Design the piece that holds a 15x1 needle in the needle bar and guides the thread for the last time before the needle's eye. Datum: the bar's axis and lower end. The bar is 6.32 mm in diameter. A 2.1 mm groove, open to the wheel side, takes the needle's 2.04 mm shank, whose near surface lies 1.02 mm from the axis. A 3.2 mm hole crosses into the groove from that side, 4 mm above the end. A stock thumb screw, M3 x 6 under its collar, must press the shank home through it. The thread comes down on the sewer's side and goes to the wheel side of the needle. At the bottom of the stroke a presser foot stands 9.5 mm from the axis, opposite the sewer. At the top, the arm is 11.5 mm above the bar's end. The needle is pushed with 30 N, which the groove's end takes. 20,000 a year.

The piece is a ring on the bar with a thread for the screw and an eye for the thread. All of it but the screw's hole shares one outline along the bar, so I press it in sintered steel, 8 mm high, ream the bore to 6.35 mm, and drill and tap the screw's hole from the side.

The ring's radius is 6.2 mm, which passes the presser foot with 3.3 mm to spare. It leaves 3 mm of M3 thread, six pitches, in the wall. The screw sits at mid-height, 4 mm up, in line with the bar's hole. Its tip reaches the shank while the collar is still 0.5 mm off the ring, so the force goes to the needle.

A small lobe on the sewer's side and towards the wheel carries the eye, 4 mm off the axis each way. The eye is 1.8 mm wide and countersunk from both ends, so the thread meets no square edge. It keeps 1.6 mm of metal to the bore and 1.7 mm outside.

The part in FreeCAD (millimetres):

```python
"""Needle clamp."""

import FreeCAD as App
import Part
from FreeCAD import Vector
from math import acos, cos, degrees, hypot, radians, sin

BAR_D = 6.35

CLAMP_R = 6.2
CLAMP_MOUTH = 6.5
CLAMP_H = 8
EYE_X, EYE_Y, EYE_R = -4, -4, 2.6
THREAD_D = 1.8
TAP_D, TAP_DEPTH = 3, 5


def polar(r, angle):
    return Vector(r * cos(radians(angle)), r * sin(radians(angle)), 0)


way = 225  # from the bar to the thread eye
open_by = degrees(acos((CLAMP_R - EYE_R) / hypot(EYE_X, EYE_Y)))
eye = Vector(EYE_X, EYE_Y, 0)

bar_start = polar(CLAMP_R, way + open_by)
bar_end = polar(CLAMP_R, way - open_by)
eye_start = eye + polar(EYE_R, way - open_by)
eye_end = eye + polar(EYE_R, way + open_by)

outline = Part.Wire([
    Part.Arc(bar_start, polar(CLAMP_R, way + 180), bar_end).toShape(),
    Part.LineSegment(bar_end, eye_start).toShape(),
    Part.Arc(eye_start, eye + polar(EYE_R, way), eye_end).toShape(),
    Part.LineSegment(eye_end, bar_start).toShape(),
])
clamp = Part.Face(outline).extrude(Vector(0, 0, CLAMP_H))

# The bar's bore and the last thread eye
clamp = clamp.cut(Part.makeCylinder(BAR_D / 2, CLAMP_H))
clamp = clamp.cut(Part.makeCylinder(THREAD_D / 2, CLAMP_H, eye))

# Countersunk from both sides, so that the thread meets no square edge
eye_edges = [
    e for e in clamp.Edges
    if isinstance(e.Curve, Part.Circle) and abs(e.Curve.Radius - THREAD_D / 2) < 1e-6
]
clamp = clamp.makeChamfer((1.7 * THREAD_D - THREAD_D) / 2, eye_edges)

# M3 hole for the thumb screw, from the mouth into the bore
screw_hole = Part.makeCylinder(
    TAP_D / 2, TAP_DEPTH, Vector(0, -CLAMP_MOUTH, CLAMP_H / 2), Vector(0, 1, 0)
)

result = clamp.cut(screw_hole)
Part.show(result)
```
